Design the lever that turns a piston's push into grip in a small sprue gripper. Two face each other across the centre line, 6,000 a year in all. Datum: its pivot, a greased 3 mm dowel 10.5 from the centre line, in a slot 8.12 wide. "Inward" is toward the centre line. Positions are for the open jaw.

- **Piston:** 17.5 behind, 12 mm across, domed to R15, pushing outward with up to 80 N. Its tip starts 0.6 inward.
- **Stops:** open, a floor level with the pivot, from 8 behind rearwards, stepping 1 mm inward ahead of that; after 16° of closing, a face 4 behind, 1 to 10.5 inward.
- **Spring:** 7.5 outside, 5.5 inside, 5.2 ahead, ending 2 inward; 25 to 33 N.
- **Pad:** 28 x 7.4 x 2.5, centred 23.2 ahead when shut, with three 2.6 mm studs at 10.5 pitch, necks 2.1 long, heads 3.5. Pads meet, parallel, after 14°.

Stay within 8.5 outward. Two million cycles.

At 6,000 a year a zinc die casting suits this shape better than milling. It parts on its middle plane and is symmetrical about it, so one die serves both sides. Slides form the working faces and the groove. Both sides are then faced to 8 mm and the pivot is reamed to 3.05.

The tail's face tapers 7° behind the opening land, so it stands square to the piston halfway through the 14° and side load stays small. Plain bending in the tail, on a centred 9 mm sprue at 8 bar, is about 37 MPa (80 N × 6.4 mm on 8 × 3.2 mm). A 3 mm radius joins the tail to the heel, which is the closing stop.

The spring's seat is also tilted to be square at half travel, with a tapered 5.2 mm spigot to centre the coil.

Ahead, a 4.6 mm groove in the back leaves a 2.3 mm web. It evens the casting's walls and takes the stud heads, which pass through 2.7 mm holes. Edge chamfers of 0.3 leave the pad a seat 7.4 mm wide.

The model, in build123d:

```python
"""Jaw, drawn as it stands when shut: the pivot is the origin, X runs along the pad and Y outward.

SLOT_X, PIVOT_X and SPRING_X count from the rear face of the gripper's body, CHANNEL_Y and PIVOT_Y from the centre line.
"""

import math
from build123d import *

LEAD_IN = 0.3  # on pin holes
SLOT_X = 27  # its floor stops the heels
CHANNEL_Y = 10.5  # its floor stops the tails
PIVOT_X = 31
PIVOT_Y = 10.5
PIN_BEARING_D = 3.05  # reamed for the running fit
OPEN_ANGLE = 14  # from open until the pads meet
SWING = 16  # from open until the heel stops
JAW_T = 8  # both sides are faced
JAW_L = 36.8
JAW_DRAFT = 1
JAW_EDGE = 0.3  # leads the jaw into the slot
TIP_R = 1
BACK_Y = 6.1
BACK_KNEE_X = -3.5
BACK_KNEE_R = 10
BACK_ANGLE = 16.5
TAIL_L = 20.5
TAIL_TAPER = 7  # square to the piston halfway to where the pads meet
TAIL_LAND = (13.5, 3.3)  # ends of the opening stop, behind the pivot
ROOT_R = 3  # where the tail is bent hardest: under 50 MPa at 8 bar
HEEL = (6.5, 8)  # ends of the closing stop, inward of the pivot
HEEL_W = 2.5
THROAT_REAR = 4.4  # the throat's floor carries the spring, and ends this far behind its axis
THROAT_R = 0.9
SPIGOT_D = 5.2  # centres the spring's end coil
SPIGOT_L = 2
CORNER_R = 0.5
HUB_POCKET_AT = (4.8, 0.3)  # cores the hub out from both sides, under the cheeks
HUB_POCKET_D = 3
GROOVE_W = 4.6  # cores the finger out and takes the stud heads
WEB_T = 2.3  # between the groove and the pad, and between the hub's pockets
CORE_DRAFT = 3
CORE_R = 0.3  # round the spigot and the floors of groove and pockets
PAD_X = 23.2  # its middle, from the pivot
PAD_L = 28
PAD_T = 2.5
STUDS = 3
STUD_PITCH = 10.5
STUD_HOLE_D = 2.7
STUD_HOLE_LEAD = 0.5  # the countersink is wider than the head
SEAT_Y = PAD_T - PIVOT_Y  # closed pads meet on the centre line
SPRING_X = 36.2
SPRING_SPAN = 17  # between the middles of its seats, with the jaws open
SPRING_TILT = OPEN_ANGLE / 2  # the seats are square to it halfway to where the pads meet


def tan(degrees):
    return math.tan(math.radians(degrees))


def on_jaw(x, y, closed=0):
    """The jaw's point that lies x ahead of the pivot and y outward of it, once it has closed by that angle."""
    point = Vector(x, y).rotate(Axis.Z, closed - OPEN_ANGLE)
    return point.X, point.Y


INWARD = Vector(*on_jaw(0, -1))  # toward the other jaw, while they are open
SPRING_SEAT = Plane(on_jaw(SPRING_X - PIVOT_X, SPRING_SPAN / 2 - PIVOT_Y), on_jaw(1, 0, SPRING_TILT), on_jaw(0, -1, SPRING_TILT))


def jaw_underside():
    """All that lies inward of the jaw: along the tail's face and land, round the heel and throat, and along the pad's seat."""
    land_y, heel_x = CHANNEL_Y - PIVOT_Y, SLOT_X - PIVOT_X
    past_tail = Vector(on_jaw(-TAIL_LAND[0] - TAIL_L / 2, land_y - TAIL_L / 2 * tan(TAIL_TAPER)))
    land_rear, land_front = (on_jaw(-x, land_y) for x in TAIL_LAND)
    heel_root, heel_end = (on_jaw(heel_x, -y, SWING) for y in HEEL)
    toe = on_jaw(heel_x + HEEL_W, -HEEL[1], SWING)
    seat = (PAD_X - PAD_L / 2, SEAT_Y)
    throat_rear = SPRING_SEAT.origin - SPRING_SEAT.x_dir * THROAT_REAR
    throat_front = (seat[0], throat_rear.Y - (seat[0] - throat_rear.X) * tan(OPEN_ANGLE - SPRING_TILT))
    past_tip = Vector(JAW_L + TIP_R, SEAT_Y)
    away = INWARD * JAW_L
    with BuildSketch() as underside:
        Polygon(past_tip, seat, throat_front, throat_rear, toe, heel_end, heel_root, land_front, land_rear, past_tail, past_tail + away, past_tip + away, align=None)
        for corners, radius in (([land_front], ROOT_R), ([throat_rear, throat_front], THROAT_R), ([heel_end, toe, seat], CORNER_R)):
            fillet([underside.vertices().sort_by_distance(corner)[0] for corner in corners], radius)
    return underside.sketch


def jaw_groove():
    """The groove in the finger's back; it runs out at the tip."""
    with BuildPart() as groove:
        with BuildSketch(Plane((PAD_X + STUD_PITCH / 2, SEAT_Y + WEB_T, 0), (1, 0, 0), (0, 1, 0))):
            SlotCenterToCenter(STUDS * STUD_PITCH, GROOVE_W)
        extrude(amount=BACK_Y - SEAT_Y, taper=-CORE_DRAFT)
        fillet(groove.edges().group_by(Axis.Y)[0], CORE_R)
    return groove.part


def jaw_spigot():
    """The peg on the spring's seat, tapered so that it leaves the die and leads the spring on."""
    top = SPIGOT_D / 2 - SPIGOT_L * tan(SPRING_TILT + CORE_DRAFT)
    with BuildPart() as spigot:
        with BuildSketch(Plane(SPRING_SEAT.origin, SPRING_SEAT.x_dir, (0, 0, -1))) as section:
            foot = SPIGOT_D / 2 + CORE_R
            Polygon((0, -CORE_R), (foot, -CORE_R), (foot, 0), (SPIGOT_D / 2, 0), (top, SPIGOT_L), (0, SPIGOT_L), align=None)
            fillet([section.vertices().sort_by_distance(corner)[0] for corner in ((SPIGOT_D / 2, 0), (top, SPIGOT_L))], CORE_R)
        revolve(axis=Axis(SPRING_SEAT.origin, SPRING_SEAT.z_dir))
    return spigot.part


tip_y = BACK_Y - (JAW_L - BACK_KNEE_X) * tan(BACK_ANGLE)
with BuildPart() as jaw:
    # back and ends, drafted both ways from the parting
    with BuildSketch() as outline:
        Polygon((-TAIL_L, -PIVOT_Y), (JAW_L, -PIVOT_Y), (JAW_L, tip_y), (BACK_KNEE_X, BACK_Y), (-TAIL_L, BACK_Y), align=None)
        fillet([outline.vertices().sort_by_distance(corner)[0] for corner in ((JAW_L, tip_y), (-TAIL_L, BACK_Y))], TIP_R)
        fillet(outline.vertices().sort_by_distance((BACK_KNEE_X, BACK_Y))[0], BACK_KNEE_R)
    extrude(amount=JAW_T / 2, taper=JAW_DRAFT)
    # the working faces come square from a slide
    extrude(jaw_underside(), amount=JAW_T, both=True, mode=Mode.SUBTRACT)
    chamfer(jaw.faces().sort_by(Axis.Z)[-1].edges(), JAW_EDGE)
    with BuildSketch(Plane.XY.offset(JAW_T / 2)):
        with Locations(HUB_POCKET_AT):
            Circle(HUB_POCKET_D / 2)
    extrude(amount=(WEB_T - JAW_T) / 2, taper=CORE_DRAFT, mode=Mode.SUBTRACT)
    fillet(jaw.faces().filter_by(Plane.XY).sort_by(Axis.Z)[1].edges(), CORE_R)
    mirror(about=Plane.XY)
    add(jaw_groove(), mode=Mode.SUBTRACT)
    add(jaw_spigot())
    # holes for the pad's studs
    with Locations(Plane((PAD_X, SEAT_Y, 0), (1, 0, 0), (0, -1, 0))):
        with GridLocations(STUD_PITCH, 0, STUDS, 1):
            CounterSinkHole(STUD_HOLE_D / 2, STUD_HOLE_D / 2 + STUD_HOLE_LEAD, WEB_T + CORE_R, 90)
    # pivot bearing
    for side in (Plane.XY, Plane.XY.rotated((180, 0, 0))):
        with Locations(side.offset(JAW_T / 2)):
            CounterSinkHole(PIN_BEARING_D / 2, PIN_BEARING_D / 2 + LEAD_IN, JAW_T / 2, 90)

result = jaw.part
```
